We need the piston of a flat gripper cylinder. Heights count from the cylinder's floor. The bore is an oval of 49 x 40 mm with round ends. A 16.6 mm collar in the middle stands 4.3 mm high and stops the piston at the bottom; 14 mm higher it stops against the cover's hollow spigot, whose edge is at 20.3 mm. The hollow is an oval with 18.3 mm end radii and a roof at 26.8 mm, and air enters it at its rim.

An 11.95 mm steel rod, tapped M6, reaches 22.3 mm at the top stop and has to be sealed. Air for the upstroke enters up to 2.2 mm above the floor, and the piston's seal may not drop to that. Up to 6.5 bar acts on either side. Magnetic switches in the front wall, 3 mm either side of the bore's short axis, must sense the piston. 1,500 a year, up to 90 °C.

Height is scarce, so the piston wraps round both of its neighbours. A cup 3.8 mm deep lets the skirt drop past the collar to 0.5 mm above the floor, and a crown with 18 mm end radii rises into the cover's hollow, 0.3 mm short of its roof. The shoulder between rim and crown is the upper stop.

The rim has 19.9 mm end radii, 0.1 mm clear of the bore, and carries a quad ring whose groove stays 2.4 mm above the floor at the lowest point. Four flutes in the crown let air past it.

The rod enters a 12 mm seat with its own O-ring, since air could otherwise leak through the hole of the countersunk M6 screw. Two 5.1 mm magnet pockets lie front and rear, so the piston works either way round.

I mill it from 7075-T6 in two set-ups and anodise it against wear.

The model, in CadQuery:

```python
"""Piston. Oval cup whose crown runs inside the cover's spigot

z = 0 is the skirt's edge, 0.5 to 14.5 mm above the cylinder's floor. Only COLLAR_Z, ROD_END_Z and PISTON_Z count from
the gripper's finger pads, 25.7 mm below that floor, with the piston at its top stop.
"""

import cadquery as cq

SIDES = (1, -1)
LEAD_IN = 0.4


def four(x, y):
    return [(x, y), (-x, y), (-x, -y), (x, -y)]


PISTON_STROKE = 14
ROD_BORE = 12
ROD_END_Z = 48
OVAL_X = 4.5
BORE_R = 20
COLLAR_Z = 30
ROD_GROOVE_D = 14.4
ROD_GROOVE_WIDTH = 2
PISTON_R, RIM_HEIGHT, CROWN_R, PISTON_HEIGHT = 19.9, 5.8, 18, 12
CUP_R, CUP_DEPTH = 17.3, 3.8
PISTON_Z = COLLAR_Z + PISTON_STROKE - CUP_DEPTH
QUAD_ROOT_R = 18.5
QUAD_GROOVE_WIDTH = 2.4
QUAD_Z = 3.1
MAGNET_HEIGHT = 3
MAGNET_POCKET = 5.1
MAGNETS = [(0, s * 14.3) for s in SIDES]
PISTON_HOLE, PISTON_CSK = 6.6, 13.44  # for ISO 10642 M6
HUB_GROOVE_Z = 5.9  # an O-ring 12 x 1.5 shuts the way through the screw's hole
FLUTES, FLUTE_R = four(16.5, 14.6), 3.5  # they let air past the crown


def level(z):
    return cq.Workplane("XY", origin=(0, 0, z))


def oval(z, r, height):
    return level(z).slot2D(2 * (OVAL_X + r), 2 * r).extrude(height)


quad_z = QUAD_Z - QUAD_GROOVE_WIDTH / 2
quad_groove = oval(quad_z, BORE_R, QUAD_GROOVE_WIDTH).cut(oval(quad_z, QUAD_ROOT_R, QUAD_GROOVE_WIDTH))
hub_groove = level(HUB_GROOVE_Z - ROD_GROOVE_WIDTH / 2).circle(ROD_GROOVE_D / 2).extrude(ROD_GROOVE_WIDTH)

piston = (
    oval(0, PISTON_R, RIM_HEIGHT)
    .union(oval(0, CROWN_R, PISTON_HEIGHT))
    .edges("<Z or >Z")
    .chamfer(LEAD_IN)
    .cut(quad_groove)
    .cut(oval(0, CUP_R, CUP_DEPTH))
    .cut(level(CUP_DEPTH).pushPoints(MAGNETS).circle(MAGNET_POCKET / 2).extrude(MAGNET_HEIGHT))
    .cut(level(0).circle(ROD_BORE / 2).extrude(ROD_END_Z - PISTON_Z))
    .edges(cq.selectors.NearestToPointSelector((0, 0, CUP_DEPTH)))
    .chamfer(LEAD_IN)
    .cut(hub_groove)
    .faces(">Z")
    .workplane(origin=(0, 0, PISTON_HEIGHT))
    .cskHole(PISTON_HOLE, PISTON_CSK, 90)
    .cut(level(RIM_HEIGHT).pushPoints(FLUTES).circle(FLUTE_R).extrude(PISTON_HEIGHT - RIM_HEIGHT))
)

result = piston
```
